- Job: hold the floating half of a large connector inside a drone's closed wing, so that it mates as the wing is lowered on the pod.
- Two metal ribs with 4 mm webs face each other, 166 mm apart. Each has a window 70 mm long and 28.2 mm high, whose middle is 4 mm aft of the connector's. Ahead of it, a round boss for a cross tube stands 4 mm proud of the web; it is 36 mm across, and its middle is 52 mm ahead of the connector's and 6 mm below the connector's top.
- The connector's top must lie 3.1 mm below the windows' upper edge.
- The connector is 52 mm fore and aft and 100 mm across. It hangs by four ears on M3 shoulder screws, 62 mm apart fore and aft and 70 mm across, driven from below. Their threads are 4 mm long.
- Mating pushes it up with about 120 N.
- The part also has to set the ribs' distance while the wing is glued.
- One per aircraft, 60 a year.

A flat plate between the ribs can do all of this, so it is laser-cut from 3 mm 7075 and needs no bending.

Tabs 32 mm wide go through the rib windows and lie just under their upper edge. The mating push therefore bears on metal. The glue holds the plate in place and takes the pull when the wing is lifted off: if that is as large as the push, 60 N on each tab's 32 × 4 mm is 0.5 MPa on average. The plate's bending adds far more: the screws pull 48 mm from the webs, and if the webs keep the tabs from turning, each tab takes up to 60 × 48 × 118 / 166 = 2.0 N m. On the glue's modulus of 32 × 4² / 6 = 85 mm³ that is 24 MPa at the inner edge, close to what an epoxy bears. So the glue must be a toughened epoxy, with a 5 mm fillet of it on top of the plate along each web, and the first plate glued in must hold a pull of 240 N before the wing is closed. Shoulders beside the tabs stop against the webs and space the ribs, with 0.1 mm for glue at each side. A plate 40 mm wide from end to end slips through the 70 mm windows, and then nothing sets the ribs' distance. So the last 6 mm at each shoulder reach 33 mm ahead and 45 mm aft of the connector's middle; that laps the webs by at least 2 mm in front and 6 mm behind, and clears the boss by 2 mm.

Between its shoulders the plate is 40 mm wide. At the screws it widens to 72 mm, forming ears for the four M3 threads. Three windows lighten it and leave a strip of 9 mm along each edge. With 120 N spread over the connector's length, the middle sees 3.5 N m. Two strips of 9 × 3 mm have a modulus of 27 mm³, so the stress is about 130 MPa. The plate's 3 mm also gives the M3 threads one diameter of hold.

The part in OpenSCAD (millimetres):

```openscad
// Root bridge.

$fn = 96;

TRAY_T = 3;
BOND = 0.1;  // glue line
GLUE = 2 * BOND;  // play of a glued seat or tab
SIDES = [-1, 1];  // left, right
RAIL_Y = 85;
RIB_WEB = 4;
ROOT_SOCKET = [52, 100];
ROOT_FLOAT_YS = [-35, 35];
FLOAT = 1;
FLOAT_HEAD_D = 8;
EAR_WIDTH = 15;
EAR_REACH = FLOAT_HEAD_D / 2 + FLOAT;
BRIDGE_WIDTH = 40;
BRIDGE_TAB = 32;
BRIDGE_SHOULDER = [-33, 45, 6];  // front and back from the connector's middle, and depth along the plate

gap = 2 * RAIL_Y - RIB_WEB;
screws = [for (y = ROOT_FLOAT_YS, side = SIDES) [side * (ROOT_SOCKET[0] / 2 + EAR_REACH), y]];
windows = [[-60, 32], [0, 54], [60, 32]];  // y, length

module rounded_rectangle(length, height, radius) {
    offset(r = radius)
        square([length - 2 * radius, height - 2 * radius], center = true);
}

// Round holes in the plate's outline.
module holes_at(points, d) {
    for (p = points)
        translate(p) circle(d = d);
}

module window(at, length, height, radius) {
    translate(at) rounded_rectangle(length, height, radius);
}

module outline() {
    x0 = BRIDGE_SHOULDER[0];
    x1 = BRIDGE_SHOULDER[1];
    depth = BRIDGE_SHOULDER[2];

    square([BRIDGE_WIDTH, gap - GLUE], center = true);
    for (side = SIDES)
        translate([(x0 + x1) / 2, side * (gap - GLUE - depth) / 2])
            square([x1 - x0, depth], center = true);  // laps the web beside the rib's window
    rounded_rectangle(BRIDGE_TAB, gap + 2 * RIB_WEB + 2, 1);
    for (p = screws)
        if (p[0] > 0)
            translate([0, p[1]])
                rounded_rectangle(2 * (p[0] + EAR_REACH), EAR_WIDTH, 4);
}

module bridge() {
    linear_extrude(height = TRAY_T)
        difference() {
            outline();
            holes_at(screws, 3);
            for (w = windows)
                window([0, w[0]], BRIDGE_TAB - 10, w[1], 6);
        }
}

bridge();
```
